This is the outer sleeve of a cutting torch. It joins the tip's seat to the valve body, guides the torch up and down, and protects two gas tubes. It holds no gas.

Datum: lower end z = 0, torch axis x = y = 0.

- Tip seat: brass spigot 14.46 mm, 18 mm long, with a 2 mm cross pin along y at z = 11.
- Valve body: brass, 20.1 mm socket from z = 170 to 176, permanent joint.
- Inside, tubes and injector reach 6.8 mm from the axis.
- Guide bore: 20.06 mm, from z = 98 to 140 at mid-setting. Travel is 5 mm down and 25 mm up.
- An M4 stop screw on the -x side at z = 113 must limit that travel.
- Rack: 6 mm wide, z = 102.5 to 153, back at y = -9.3, M2 screws at z = 140.3 and 147.8.
- Below z = 23.5 it passes an 18 mm rotating bore, above that a 20.5 mm one, at mid-setting.
- Heat near the lower end. 300 a year.

Brass suits the permanent joint, which is silver-brazed to a brass body, and it does not rust in the guide. The barrel is turned from thick-walled tube, and its 20 mm outside is ground to slide.

The 14 mm bore clears the injector by 0.2 mm. At the foot it opens to 14.5 mm for the tip seat, with a cross hole for the pin.

The lower 30 mm are reduced to 17 mm, which leaves 0.5 mm all round in the 18 mm rotating bore. The cone back to 20 mm ends at z = 32. With the torch 5 mm down it still starts above that narrow bore.

A flat at y = -9.3 seats the rack and leaves 2.3 mm of wall for the two M2 threads. On the -x side a slot 4.1 mm wide has its end centres 30 mm apart, which sets the travel. It goes right through the wall, so the stop screw cannot bottom and jam the slide.

The part in CadQuery (millimetres):

```python
"""Barrel. Its lower end, z = 0 in the brief, lies at z = 60 here, so every height is 60 mm more."""

import math
import cadquery as cq

EDGE = 0.4  # chamfers on turned edges
STOP_Z = 173
LIFT_MODULE = 0.8
LIFT_DOWN = 5
LIFT_UP = 25
LIFT_Z = 189
RACK_BASE_Y = -9.3
RACK_LOW_Z = 162.5
RACK_TOP_Z = 213
RACK_PITCH = math.pi * LIFT_MODULE
RACK_SCREW_ZS = [LIFT_Z + teeth * RACK_PITCH for teeth in (4.5, 7.5)]
RACK_SCREW_D, RACK_SCREW_DEPTH = 2, 2.5
BARREL_D, BARREL_BORE, BARREL_SLIM_D, BARREL_LOW_Z, BARREL_STEP_Z, BARREL_TOP_Z = 20, 14, 17, 60, 92, 236
SEAT_PIN_D = 2
SEAT_PIN_Z = 71
SEAT_TOP_Z = 78
SEAT_BORE = 14.5
STOP_SLOT = (STOP_Z - LIFT_UP, STOP_Z + LIFT_DOWN)
STOP_SLOT_W, STOP_SLOT_X = 4.1, 1 - BARREL_BORE / 2  # right through the wall, so that the stop screw cannot bottom

# Outside upward, then inside downward, with the open edges chamfered
profile = [
    (BARREL_SLIM_D / 2 - EDGE, BARREL_LOW_Z),
    (BARREL_SLIM_D / 2, BARREL_LOW_Z + EDGE),
    (BARREL_SLIM_D / 2, BARREL_STEP_Z - 2),
    (BARREL_D / 2, BARREL_STEP_Z),
    (BARREL_D / 2, BARREL_TOP_Z - EDGE),
    (BARREL_D / 2 - EDGE, BARREL_TOP_Z),
    (BARREL_BORE / 2 + EDGE, BARREL_TOP_Z),
    (BARREL_BORE / 2, BARREL_TOP_Z - EDGE),
    (BARREL_BORE / 2, SEAT_TOP_Z + 1),
    (SEAT_BORE / 2, SEAT_TOP_Z + 1),
    (SEAT_BORE / 2, BARREL_LOW_Z + EDGE),
    (SEAT_BORE / 2 + EDGE, BARREL_LOW_Z),
]
barrel = cq.Workplane("XZ").polyline(profile).close().revolve(360, (0, 0, 0), (0, 1, 0))

# Flat for the rack
rack_flat = (
    cq.Workplane("XY", origin=(-BARREL_D / 2, -BARREL_D, RACK_LOW_Z - 0.1))
    .box(BARREL_D, BARREL_D + RACK_BASE_Y, RACK_TOP_Z - RACK_LOW_Z + 0.2, centered=False)
)

# Slot for the stop screw, through one wall
stop_slot = (
    cq.Workplane("YZ", origin=(STOP_SLOT_X, 0, sum(STOP_SLOT) / 2))
    .slot2D(LIFT_UP + LIFT_DOWN + STOP_SLOT_W, STOP_SLOT_W, 90)
    .extrude(-BARREL_D / 2)
)

# Rack screw holes, from the flat into the bore
rack_taps = (
    cq.Workplane("XZ", origin=(0, RACK_BASE_Y, 0))
    .pushPoints([(0, z) for z in RACK_SCREW_ZS])
    .circle(RACK_SCREW_D / 2)
    .extrude(-RACK_SCREW_DEPTH)
)

# Seat pin hole, through both walls
seat_pin_hole = (
    cq.Workplane("XZ", origin=(0, 0, SEAT_PIN_Z))
    .circle(SEAT_PIN_D / 2)
    .extrude(BARREL_D / 2, both=True)
)

result = barrel.cut(rack_flat).cut(stop_slot).cut(rack_taps).cut(seat_pin_hole)
```
